The cast iron base of a paint robot has a service opening in each side wall. This part closes one opening and comes off for access to the wiring.

- Datum: centre of the opening, on the outer wall face. The opening is 140 mm long and 88 mm high.
- Flat wall is available from 174 mm behind to 116 mm ahead of the datum, and from 74 mm below to 71 mm above it.
- A rubber gasket, 1.5 mm thick when free, lies between and must be squeezed to about 1.2 mm all round.
- The room behind is held 10 mbar above the booth.
- Solvent, overspray and knocks from boots are to be expected.
- 200 a year.

The air pressure is hardly a load: 1,000 Pa on 140 × 88 mm is 12 N. What matters is an even squeeze on the gasket, and surviving a kick.

A flat plate is the simplest answer, so I cut it by laser from 3.04 mm mild steel sheet and paint it. It has no bends or stiffeners.

The plate is 206 × 134 mm, which laps the opening by at least 22 mm on every side. That leaves room for a gasket and for screws outside the opening. Ten 6.6 mm holes for M6 screws stand 10 mm in from the edges: four at the corners, on 186 × 114 mm, two more on each long side, at a pitch of 62 mm, and one midway on each short side. With only the four at the corners the plate would come off more quickly, but it would bow between them. To squeeze solid rubber by a fifth takes about 0.9 MPa even where it can spread freely, or 18 N/mm on a gasket 20 mm wide. That alone would bow a 40 mm strip of the plate by 2.9 mm over 186 mm and by 0.4 mm over 114 mm, while the whole squeeze is only 0.3 mm. The gasket must also be of closed-cell rubber, as friction keeps solid rubber so wide and thin from spreading, and it then takes many times the 0.9 MPa. Closed-cell rubber takes about 0.1 MPa, or 2 N/mm. Four screws would still let the long sides bow by 0.3 mm, which is the whole squeeze; with ten the bow is under 0.01 mm. I ask the base's designer for six more M6 threads in the wall, like those at the corners, and the gasket's designer for closed-cell rubber with ten holes to match. The screws are drawn up only until the gap is 1.2 mm, with thread locker, and a leak test must still show that the gasket seals there. The corners are rounded to 6 mm so that they don't catch hands or wiping cloths.

The part in CadQuery (millimetres):

```python
"""Side plate. The origin is the plate's centre, on the face toward the gasket, and z points out of the wall.

In place, it lies 9 mm ahead of the opening's centre, 1 mm above it and 1.2 mm off the wall.
"""

import cadquery as cq

LID_T = 3.04
SIDE_PLATE_W = 206
SIDE_PLATE_H = 134


def grid(w, h, at=(0, 0)):
    return [(at[0] + u * w / 2, at[1] + v * h / 2) for u, v in ((-1, -1), (1, -1), (1, 1), (-1, 1))]


CLEARANCE = {3: 3.4, 4: 4.5, 5: 5.5, 6: 6.6, 8: 9, 10: 11, 12: 13.5, 16: 17.5}

# At the corners, along the long sides and midway on the short ones: no more than 62 apart, so that the plate squeezes its gasket evenly
SIDE_PLATE_SPOTS = grid(SIDE_PLATE_W - 20, SIDE_PLATE_H - 20) + grid((SIDE_PLATE_W - 20) / 3, SIDE_PLATE_H - 20) + [(s * (SIDE_PLATE_W / 2 - 10), 0) for s in (-1, 1)]
r = 6

lid = (
    cq.Workplane("XY")
    .rect(SIDE_PLATE_W, SIDE_PLATE_H)
    .extrude(LID_T)
    .edges("|Z")
    .fillet(r)
    .faces(">Z")
    .workplane(origin=(0, 0, LID_T))
    .pushPoints(SIDE_PLATE_SPOTS)
    .hole(CLEARANCE[6])
)

result = lid
```
